The handle of a welding electrode holder insulates a live brass body and carries the palm's 300 N at x 162; x runs from the nose, y up from the lower jaw's face. It must slide on from behind over a cable terminal 18.5 mm in diameter, centred at y 2 from x 105 to 146.5, with a tapering 3 to 3.8 mm fin on each side, centred at y 0 and reaching 11.2 mm out from x 109 to 145, and a screw boss up to y 15.5 between x 107 and 129; it is fixed to the body's underside, y −7.5, at an M4 thread at x 96.5. A lever 18 mm wide rises through its top from a hinge at x 72, the jaw covers end at x 64, cable up to 19 mm thick leaves at the rear, and a soft grip will cover it from x 141 back. A test finger must not touch live metal, and 100,000 are made a year.

This part gets dropped and levered on next to warm metal, so I use flame-retardant glass-filled nylon. A one-piece tube has no seam under the palm. It is injection moulded with a core from each end, and both bores taper for that.

The tube is 30 mm across. In front it grows into a housing whose two cheeks, about 3 mm thick, stand either side of the lever and hide the hinge. The roof slopes down over the cable screws.

Ribs above and below each fin, with 0.15 mm of play, stop the handle from turning. A seat 2 mm thick slides in under the terminal and is screwed up against the body. The cheese head lies 5.2 mm down a 7.3 mm well, where a fingertip of 4 mm radius stops 2.6 mm short.

The cable's way is 20 mm wide at its narrowest and has a rounded mouth. Under the grip the core is 1.5 mm lower, with five stars on each flank that key the soft layer.

The part in CadQuery (millimetres):

```python
"""Handle."""

from math import cos, radians, sin, sqrt, tan
import cadquery as cq

CORE_DRAFT = 0.6
JAW_DEPTH = 7.5
SCREW_CLEAR = 4.5
TERMINAL_D = 18.5
FIN_X, FIN_T = (109, 145), 3  # a fin on each flank keys the handle
SPRING_X = 96.5
TUBE_R, COLLAR_R, COLLAR_DROP, COLLAR_END = 15, 15.5, 1.3, 84
FRONT_X = 64.5
FRONT_SLANT = 12
RIM_R = 1
REAR = [(217.5, -30, 0), (241, 2, 45), (249.5, 30, 0)]
CHEEK_HALF, CHEEK_TOP, CHEEK_RISE, CHEEK_R = 12.7, 23.2, 3.5, 6
SWEEP = [(102, 48), (110, 34.5), (118, 25.3), (126, 19.7), (134, 16.6), (141, 14.8)]  # x, crown of the housing
ROOF = [(100, 29), (110, 23.5), (118, 20.5), (126, 17.2), (134, 13.9), (141, 11.5)]  # the same inside
SLOT_HALF, SLOT_END = 9.5, 111.5
PANEL_X, PANEL_W, PANEL_R, PANEL_DEPTH = (87, 116.5), 14.5, 3, 0.3
PAD_X, PAD_W, PAD_R = (80, 103), 11.4, 17.3
BORE_END = 148.3
BORE = [(BORE_END, 11.7, 0), (112, 12.15, 0), (FRONT_X - 10, 12.7, 0)]  # x, radius
SEAT_X, SEAT_W, SEAT_T = (91, 102), 11, 2  # the body's bar is screwed down on this seat
HANDLE_WELL_D = 7.3  # the screw's head lies 5 deep in it, out of the test finger's reach
GUIDE_T, GUIDE_PLAY = 2, 0.15  # a rib above and a rib below each fin
GRIP_X = 141
GRIP_T = 1.5
GRIP_END = [(205, -30, 0), (228.5, 2, 45), (239, 30, 0)]
GRIP = ((GRIP_X, 15, 15, 15), (159, 14.5, 15, 14.5), (177, 15, 15, 14.5), (195, 17, 15, 15), (213, 20.5, 15, 16), (231, 24, 15, 16.5), (249, 27.5, 15, 17))
CABLE_WAY = ((BORE_END, 10.5, 10, 10), (165, 10.8, 10.3, 10.4), (182, 11.8, 10.6, 10.9), (199, 14, 10.9, 11.5), (216, 17.2, 11.2, 12.2), (233, 20.5, 11.5, 12.8), (250, 24, 11.8, 13.3))
MOUTH_R = 1  # spares the cable's sheath
STAR_FIRST, STAR_PITCH, STAR_Y, STAR_SIZES, STAR_STRETCH, STAR_WAIST = 159, 13.2, 1, (4.6, 5.2, 5.9, 6.2, 6.8), 1.2, 0.4


def slope(degrees):
    return tan(radians(degrees))


def middle(span):
    return (span[0] + span[1]) / 2


def length(span):
    return span[1] - span[0]


def across(x, y=0):
    """A plane across the holder."""
    return cq.Plane((x, y, 0), (0, 0, -1), (1, 0, 0))


def ahead(y=0):
    """A plane across the end of the bore that faces the front."""
    return cq.Plane((BORE_END, y, 0), (0, 0, 1), (-1, 0, 0))


def level(y, x=0):
    """A plane that faces the lever."""
    return cq.Plane((x, y, 0), (1, 0, 0), (0, 1, 0))


def outline(corners):
    points = [corner[:2] for corner in corners]
    face = cq.Sketch().polygon(points + points[:1])
    for x, y, radius in corners:
        if radius:
            face = face.reset().vertices(cq.NearestToPointSelector((x, y, 0))).fillet(radius)
    return face.reset()


def slab(corners, half):
    """A side outline, extruded to both sides of Z = 0."""
    return cq.Workplane("XY", origin=(0, 0, -half)).placeSketch(outline(corners)).extrude(2 * half)


def arch(half, foot, crown):
    """A section with straight flanks from foot to 0, and a rounded back from there to crown."""
    corners = [(-half, 0), (-half, foot), (half, foot), (half, 0)]
    flanks = cq.Wire.makePolygon([cq.Vector(x, y, 0) for x, y in corners]).Edges()
    stretch = cq.Matrix([[half, 0, 0, 0], [0, crown, 0, 0], [0, 0, 1, 0]])
    top, diagonal = cq.Vector(0, 1, 0), sqrt(0.5)
    back = [
        cq.Edge.makeThreePointArc(cq.Vector(1, 0, 0), cq.Vector(diagonal, diagonal, 0), top),
        cq.Edge.makeThreePointArc(top, cq.Vector(-diagonal, diagonal, 0), cq.Vector(-1, 0, 0)),
    ]
    edges = flanks + [edge.transformGeometry(stretch) for edge in back]
    return cq.Face.makeFromWires(cq.Wire.assembleEdges(edges)).clean()


def loft(sections):
    return cq.Solid.makeLoft([section.outerWire() for section in sections])


def oval_loft(rows, grow=0):
    ovals = [
        cq.Wire.makeEllipse(
            half + grow,
            (above + below) / 2 + grow,
            cq.Vector(x, (above - below) / 2, 0),
            cq.Vector(1, 0, 0),
            cq.Vector(0, 0, -1),
        )
        for x, below, above, half in rows
    ]
    return cq.Workplane(obj=cq.Solid.makeLoft(ovals))


def cut_edges(body, tool):
    """The body's edges along which the tool's surface has cut it."""
    surface = tool.shells().val()
    own_edges = cq.Compound.makeCompound(tool.edges().vals())

    def is_cut(edge):
        point = cq.Vertex.makeVertex(*edge.positionAt(0.5).toTuple())
        return point.distance(surface) < 0.01 < point.distance(own_edges)

    return body.edges().filter(is_cut)


def handle_side():
    """The handle's ends and rim, seen from its flank."""
    rim = [(x, CHEEK_TOP + (x - FRONT_X) * slope(CHEEK_RISE)) for x in (GRIP_X, FRONT_X + CHEEK_TOP * slope(FRONT_SLANT))]
    corners = [(FRONT_X - 30 * slope(FRONT_SLANT), -30, 0), *REAR, (*rim[0], 0), (*rim[1], CHEEK_R)]
    flank = cq.Workplane("XY").placeSketch(outline(corners)).extrude(20, taper=1)
    return flank.union(flank.mirror("XY"))


def handle_outside(nose=FRONT_X - 10):
    """The handle's outer shape, with the grip's room filled."""
    housing = [
        arch(CHEEK_HALF, CHEEK_HALF - crown - 2, CHEEK_HALF).moved(cq.Location(across(x, crown - CHEEK_HALF)))
        for x, crown in SWEEP
    ]
    collar = [(nose, 0, 0), (COLLAR_END + 5, 0, 0), (COLLAR_END + 5, COLLAR_R - 3, 0), (COLLAR_END, COLLAR_R, 3), (nose, COLLAR_R, 0)]
    pad = (
        cq.Workplane(level(0, middle(PAD_X)))
        .slot2D(length(PAD_X), PAD_W)
        .extrude(-2 * PAD_R)
        .intersect(cq.Workplane(across(0)).circle(PAD_R).extrude(GRIP_X))
    )
    side = handle_side()
    body = (
        cq.Workplane(across(nose))
        .circle(TUBE_R)
        .extrude(GRIP_X - nose)
        .union(
            cq.Workplane("XY", origin=(0, -COLLAR_DROP, 0))
            .placeSketch(outline(collar))
            .revolve(360, (0, 0, 0), (1, 0, 0))
        )
        .union(loft(housing))
        .union(cq.Solid.extrudeLinear(housing[0], cq.Vector(nose - SWEEP[0][0], 0, 0)))
        .union(oval_loft(GRIP))
        .intersect(side)
    )
    return cut_edges(body, side).fillet(RIM_R).union(pad)


def seat_rail():
    """The seat, and the rail that runs on from it to the end of the bore."""
    rise = (BORE_END - SEAT_X[1]) * slope(CORE_DRAFT)
    return (
        cq.Workplane(ahead(rise - JAW_DEPTH))
        .center(0, -TUBE_R / 2)
        .rect(SEAT_W + 2 * rise, TUBE_R)
        .extrude(BORE_END - SEAT_X[0], taper=CORE_DRAFT)
    )


def guides():
    """The four ribs between which the terminal's fins slide."""
    # the grooves thin toward the rear, as the fins do
    edge = [(x, FIN_T / 2 + GUIDE_PLAY + (FIN_X[1] - x) * slope(CORE_DRAFT), 0) for x in (FIN_X[0], BORE_END)]
    grooves = slab([(x, -y, r) for x, y, r in edge] + edge[::-1], 2 * TUBE_R)
    return (
        cq.Workplane(ahead())
        .pushPoints([(side * (TERMINAL_D / 2 + GUIDE_PLAY + 3), 0) for side in (1, -1)])
        .rect(6, FIN_T + 2 * GUIDE_PLAY + 2 * GUIDE_T)
        .extrude(BORE_END - FIN_X[0], taper=CORE_DRAFT)
        .cut(grooves)
    )


def front_core(nose=FRONT_X - 10):
    """The room for the body, the spring and the lever's root; it narrows toward the rear."""
    lean, turn = slope(CORE_DRAFT), SLOT_END - SLOT_HALF
    mouth, roof = SLOT_HALF + (turn - nose) * lean, [(x, crown, SLOT_HALF - 0.1 - (x - turn) * lean) for x, crown in ROOF]
    slot = (
        cq.Workplane(level(0))
        .moveTo(turn, -SLOT_HALF)
        .threePointArc((SLOT_END, 0), (turn, SLOT_HALF))
        .lineTo(nose, mouth)
        .lineTo(nose, -mouth)
        .close()
        .extrude(SWEEP[0][1])
    )
    vault = loft([arch(half, half - crown + 1, half).moved(cq.Location(across(x, crown - half))) for x, crown, half in roof])
    return (
        cq.Workplane("XY")
        .placeSketch(outline([(nose, 0, 0), (BORE_END, 0, 0), *BORE]))
        .revolve(360, (0, 0, 0), (1, 0, 0))
        .union(slot)
        .union(vault)
        .cut(seat_rail())
        .cut(guides())
    )


def rear_core():
    """The cable's way, and a tongue that hollows the rail as far as the seat."""
    taper = (BORE_END - SEAT_X[1]) * slope(CORE_DRAFT)
    return (
        oval_loft(((SEAT_X[1], *(size - taper for size in CABLE_WAY[0][1:])), CABLE_WAY[0]))
        .intersect(seat_rail())
        .union(oval_loft(CABLE_WAY))
    )


def screw_well(depth=10):
    """A cored hole that opens away from the lever, and the screw's hole through the seat."""
    floor = -JAW_DEPTH - SEAT_T
    screw = cq.Workplane(level(floor, SPRING_X)).circle(SCREW_CLEAR / 2).extrude(2 * SEAT_T)
    return (
        cq.Workplane(level(floor - depth, SPRING_X))
        .circle(HANDLE_WELL_D / 2 + depth * slope(CORE_DRAFT))
        .workplane(offset=depth)
        .circle(HANDLE_WELL_D / 2)
        .loft()
        .union(screw)
    )


def star(size):
    points = [((STAR_WAIST if i % 2 else 1) * size, radians(90 + 36 * i)) for i in range(10)]
    return outline([(r * cos(a), r * sin(a) * STAR_STRETCH, 0.2) for r, a in points])


def grip_room():
    """The length of the handle that the grip covers, less the hard core and its stars."""
    room = slab([(GRIP_X, -30, 0), *GRIP_END, (GRIP_X, 30, 0)], 30).cut(oval_loft(GRIP, -GRIP_T))
    for i, size in enumerate(STAR_SIZES):
        place = (STAR_FIRST + i * STAR_PITCH, STAR_Y, -30)
        room = room.cut(cq.Workplane("XY", origin=place).placeSketch(star(size)).extrude(60))
    return room


def handle_solid():
    """The handle without its hollows."""
    panels = (
        cq.Workplane("XY", origin=(middle(PANEL_X), 0, -PAD_R))
        .rect(length(PANEL_X), PANEL_W)
        .extrude(2 * PAD_R)
        .edges("|Z")
        .fillet(PANEL_R)
        .cut(cq.Workplane(across(0)).circle(TUBE_R - PANEL_DEPTH).extrude(GRIP_X))
    )
    return handle_outside().cut(panels).cut(grip_room())


handle = handle_solid()
for room in (front_core(), screw_well(), rear_core()):
    handle = handle.cut(room)

result = (
    cut_edges(handle, oval_loft(CABLE_WAY))
    .filter(lambda e: e.BoundingBox().xmin > REAR[0][0])
    .fillet(MOUTH_R)
)
```
